- Moving half of an oil valve in a prosthetic knee. Shut, the knee is stiff; open, the leg swings.
- Datum: lower end of the fixed sleeve, heights upward. Bore 6.00, length 14, with a ring of 1.5 mm ports centred at height 8.
- Oil enters through those ports at up to 17.8 MPa and must leave by the sleeve's upper end.
- Below the sleeve is a well 9 across, with its floor at height −8. A solenoid's 2.5 mm pin, flush with that floor, pushes up by 2 mm with as little as 1.4 N.
- A spring, 8 mm outside, stands between the sleeve's end and this part. It is 7 long when shut and presses with 0.7 to 1 N.
- Without current it must shut quickly, always. Everything is under oil.
- 600 a year.

With so little force at hand, nothing may stick or trap oil. The spool is 5.98 across, turned and drilled from its top, then case-hardened and ground.

A groove from height 4.75 to 6.75 is the valve's edge. Shut, it ends 0.5 below the ports. Lifted by 2 mm, it stands at 6.75 to 8.75 and uncovers them fully. Four holes of 1.9 lead from the groove into a 4 mm bore that is open at the top, where the oil leaves. This leaves only 0.5 of wall at the groove, which is the spool's delicate place.

The bore goes on down to a 1.5 mm cross hole at height −4. It joins the oil above and below, so the spool has no pressure to push against.

A collar 8.4 across carries the spring. Flat on the well's floor it would cling there by its oil film, so a nose 2.4 across and 0.4 high stands on the pin and keeps it off.

The part in OpenSCAD (millimetres):

```openscad
// Spool.

$fn = 96;
eps = 0.01;

POINT_ANGLE = 140;
LEAD_IN = 0.4;
SLEEVE_PORT = 1.5;
SLEEVE_PORT_Z = 8;
SPOOL_D = 6;
SPOOL_PLAY = 0.02;
SPOOL_TOP = 11;
SPOOL_BORE = 4;
SPOOL_LAP = 0.5;
SPOOL_PORT = 2;
SPOOL_SPRING_FITTED = 7;  // 0.7 N shut, 1 N open
SPOOL_COLLAR_R = 4.2;
SPOOL_FOOT = -SPOOL_SPRING_FITTED - 1;
SPOOL_VENT_Z = -4;
// it stands on the pin and holds the collar off the solenoid's floor, where the oil would make it stick
SPOOL_NOSE_R = 1.2;
SPOOL_NOSE_L = 0.4;
SPOOL_EDGE = SLEEVE_PORT_Z - SLEEVE_PORT / 2 - SPOOL_LAP;
SPOOL_GROOVE = [2.5, SPOOL_EDGE - SPOOL_PORT, SPOOL_EDGE];
SPOOL_OUTSIDE = [
    [SPOOL_NOSE_R, SPOOL_FOOT],
    [SPOOL_NOSE_R, SPOOL_FOOT + SPOOL_NOSE_L],
    [SPOOL_COLLAR_R, SPOOL_FOOT + SPOOL_NOSE_L],
    [SPOOL_COLLAR_R, -SPOOL_SPRING_FITTED],
    [(SPOOL_D - SPOOL_PLAY) / 2, -SPOOL_SPRING_FITTED],
    [(SPOOL_D - SPOOL_PLAY) / 2, SPOOL_TOP - LEAD_IN],
    [SPOOL_D / 2 - LEAD_IN, SPOOL_TOP]
];

// The solid of revolution between a line of [radius, height] and the axis.
module turned(outside) {
    rotate_extrude()
        polygon(concat([[0, outside[0][1]]], outside, [[0, outside[len(outside) - 1][1]]]));
}

module groove(radius, start, end) {
    rotate_extrude()
        translate([radius, start])
            square([2.5, end - start]);
}

// A drilled hole with its mouth at the origin, running up z to a pointed end.
module drill(d, depth) {
    r = d / 2;
    rotate_extrude()
        polygon([[0, -eps], [r, -eps], [r, depth], [0, depth + r / tan(POINT_ANGLE / 2)]]);
}

module spool() {
    difference() {
        turned(SPOOL_OUTSIDE);
        groove(SPOOL_GROOVE[0], SPOOL_GROOVE[1], SPOOL_GROOVE[2]);

        // bore
        translate([0, 0, SPOOL_TOP])
            rotate([180, 0, 0])
                drill(SPOOL_BORE, SPOOL_TOP - SPOOL_VENT_Z + 1);

        // ports
        for (a = [0, 90, 180, 270])
            rotate([0, 0, a])
                translate([SPOOL_D / 2, 0, SPOOL_EDGE - SPOOL_PORT / 2])
                    rotate([0, -90, 0])
                        drill(SPOOL_PORT - 0.1, 2);

        // vent
        translate([SPOOL_D / 2, 0, SPOOL_VENT_Z])
            rotate([0, -90, 0])
                drill(1.5, SPOOL_D + 0.5);
    }
}

spool();
```
